- Four of these clamp a motor's two end shields onto its aluminium housing.
- Datum: the seat under the head, on the rear shield.
- Clamped length: 7 mm of shield, with a 6.6 mm hole, then 158 mm of housing.
- At 165 mm it enters an aluminium front shield, tapped M6 for 12 mm and drilled 14 mm deep.
- Tightened from the rear to 6 Nm, about 5 kN. The casing then warms by up to 100 K.
- Head room: 12 mm across.
- Outdoor-grade corrosion protection is not needed, but the head is hosed down.
- 24,000 a year.

The hot motor sets the strength. Over 165 mm, aluminium outgrows steel by 11.5e-6 × 165 × 100 = 0.19 mm. The bolt's stiffness is 205,000 × 22.5/165 = 28 kN/mm, so heat can add 5.3 kN to the first 5 kN. That is about 510 MPa in the thread, and I harden the bolt to class 10.9.

At 24,000 a year it is headed from 23MnB4 wire and the thread is rolled. The shank is 5.35 mm, the thread's pitch diameter, so the wire needs no reducing before rolling.

A length of 175 mm puts 10 mm of thread into the aluminium and leaves 2 mm of thread beyond the tip. The rolled part is 18 mm long. The head is 10 mm across and 6 mm high, with a 5 mm hexagon socket. A coat of black zinc flake protects it from the water.

CAD program (CadQuery, mm):

```python
"""Tie bolt."""

import math

import cadquery as cq

TIE_L = 175
TIE_SHANK, TIE_THREAD_L, TIE_HEAD, TIE_KEY = 5.35, 18, (10, 6), (5, 3.3)  # head as ISO 4762 M6
TIE_TAP = (6, 1, 12, 14)


def tie_bolt_profile(thread_d):
    (head, height), shank, thread = TIE_HEAD, TIE_SHANK / 2, thread_d / 2
    neck = [(shank, TIE_THREAD_L - TIE_L), (thread, TIE_THREAD_L - TIE_L)] if thread > shank else []
    return [(0, height), (head / 2 - 0.5, height), (head / 2, height - 0.5), (head / 2, 0), (shank, 0), *neck, (thread, -TIE_L), (0, -TIE_L)]


key = (
    cq.Workplane("XY", origin=(0, 0, TIE_HEAD[1]))
    .polygon(6, TIE_KEY[0] / math.cos(math.pi / 6))
    .extrude(-TIE_KEY[1])
)

bolt = (
    cq.Workplane("XZ")
    .polyline(tie_bolt_profile(TIE_TAP[0]))
    .close()
    .revolve(360, (0, 0), (0, 1))
    .cut(key)
)

result = bolt
```
